An energy chain that follows a moving carriage lies in a sheet-metal trough, and the trough needs a support along one side of the machine's head. Measured from the outer edge of the first post, two posts 80 mm wide stand at 0 to 80 and 1,900 to 1,980 mm, and the trough is bolted down with M6 at 35 and 1,585 mm. These bolts stand 20 mm in from the posts' inner faces, the trough and chain weigh about 5 kg, and one is needed per machine, 20 a year.

Five kilograms over a clear 1,820 mm asks for stiffness, not strength. A 40 x 20 x 2 mm box tube in S235, laid flat on the posts' inner faces, has its middle under the bolts and gives the trough a broad seat. Under the trough, the chain and its own weight it sags about 2 mm, which the chain doesn't notice.

I saw it to 1,980 mm, so that it covers the full width of both posts and can be welded along each. Two 6.6 mm holes go right through the tube for the trough's screws, which come from below with their nuts on top. It is powder-coated with the head.

The part in CadQuery (millimetres):

```python
"""Cable ledge. It runs along z with its middle on the origin, and y points up; the first post's outer edge is at z = -990."""

import cadquery as cq

CLEAR = {5: 5.5, 6: 6.6, 8: 9, 10: 11, 12: 13.5, 14: 15.5, 16: 17.5}  # ISO 273
LIFT_CHAIN = dict(pitch=25.4, roller=15.88, wide=36, plate=21, tooth=16.2, teeth=21)  # ISO 606 16B-1
SHAFT_X = 61.5 * LIFT_CHAIN["pitch"] / 2  # the lift's shafts lie over the columns
COLUMN = (160, 160, 8)
TOWER_X = SHAFT_X + COLUMN[0] / 2
RIB = (40, 20, 2)
HEAD_X = (-2350, TOWER_X)
HEAD_POST = (80, 60, 5)
POSTS_X = (HEAD_X[0] + HEAD_POST[0] / 2, -410, HEAD_X[1] - HEAD_POST[0] / 2)
LEDGE_X = (HEAD_X[0], POSTS_X[1] + HEAD_POST[0] / 2)
TROUGH_X = (-2340, -740)
TROUGH_BOLT = 25


def box_section(width, height, wall, length):
    outer = cq.Workplane("XY").box(width, height, length).edges("|Z").fillet(2 * wall)
    inner = cq.Workplane("XY").box(width - 2 * wall, height - 2 * wall, length).edges("|Z").fillet(wall)
    return outer.cut(inner)


TROUGH_BOLTS_X = (TROUGH_X[0] + TROUGH_BOLT, TROUGH_X[1] - TROUGH_BOLT)

bolt_holes = (
    cq.Workplane("XZ", origin=(0, RIB[1] / 2, 0))
    .pushPoints([(0, x - sum(LEDGE_X) / 2) for x in TROUGH_BOLTS_X])
    .circle(CLEAR[6] / 2)
    .extrude(RIB[1])
)
ledge = box_section(*RIB, LEDGE_X[1] - LEDGE_X[0]).cut(bolt_holes)

result = ledge
```
